A painted service panel on the front of a solvent bench hooks in at its left end. Two of these pieces, one at the top edge and one at the bottom, hold the rest of it shut.

- Datum: the head's flat front sheet, at the bottom of a notch in the panel's edge. The notch is 53 mm wide and 2.25 mm deep.
- The panel is 1.5 mm thick, and its back must be held 4 mm in front of the sheet, against a sponge gasket.
- The panel must not slide sideways, or its hooks let go.
- Gasket and purge gas push the panel out with 610 N; 60 % of this falls on the two pieces, about 180 N each.
- A glass shield folds flat 12 mm in front of the sheet and must touch nothing.
- Flat sheet extends at least 27 mm outward from the notch.
- Removed for service; dilute solvent vapour, 15 to 35 °C.
- 80 a year.

This is a small clamp that must set a gap, not just press. It is milled from acetal flat bar, which does not scratch the panel's paint and is cheap to cut at 80 a year.

The block is 52 x 20 x 8 mm. A rebate 5.5 mm high leaves a lip over the panel's edge. That height is the 4 mm gap plus the 1.5 mm panel, so when the block is screwed down hard on the sheet, the gasket has its right squeeze whatever the torque.

The 52 mm block sits in the 53 mm notch with 0.5 mm at each end, and so stops the panel from sliding off its hooks. The lip is 3 mm long and 2.5 mm thick. Even with all 180 N at its tip, the stress is 540 / 54 = 10 MPa, low for acetal.

Two 4.5 mm holes, 32 mm apart, take M4 button-head screws. With heads 2.2 mm high the whole stands 10.2 mm off the sheet, 1.8 mm short of the glass.

CAD program (build123d, mm):

```python
"""Keeper. z = 0 is the sheet's face and +y points outward; y = 0 lies 0.25 outward of the notch's bottom, which leaves the panel play."""

from build123d import *

SHEET = 1.5
CLEAR = {4: 4.5, 5: 5.5, 6: 6.6, 12: 12.5, 16: 16.5, 22: 22.5, 63: 63.5}
GASKET_SET = 4
KEEPER = (52, 20, 8)
KEEPER_LIP = 3
KEEPER_HOLES = [(-16, 10), (16, 10)]
ON = (Align.CENTER, Align.CENTER, Align.MIN)

with BuildPart() as part:
    with Locations((0, KEEPER[1] / 2 - KEEPER_LIP)):
        Box(*KEEPER, align=ON)
    with Locations((0, -KEEPER_LIP / 2)):
        Box(KEEPER[0], KEEPER_LIP, GASKET_SET + SHEET, align=ON, mode=Mode.SUBTRACT)
    with Locations(KEEPER_HOLES):
        Hole(CLEAR[4] / 2)

result = part.part
```
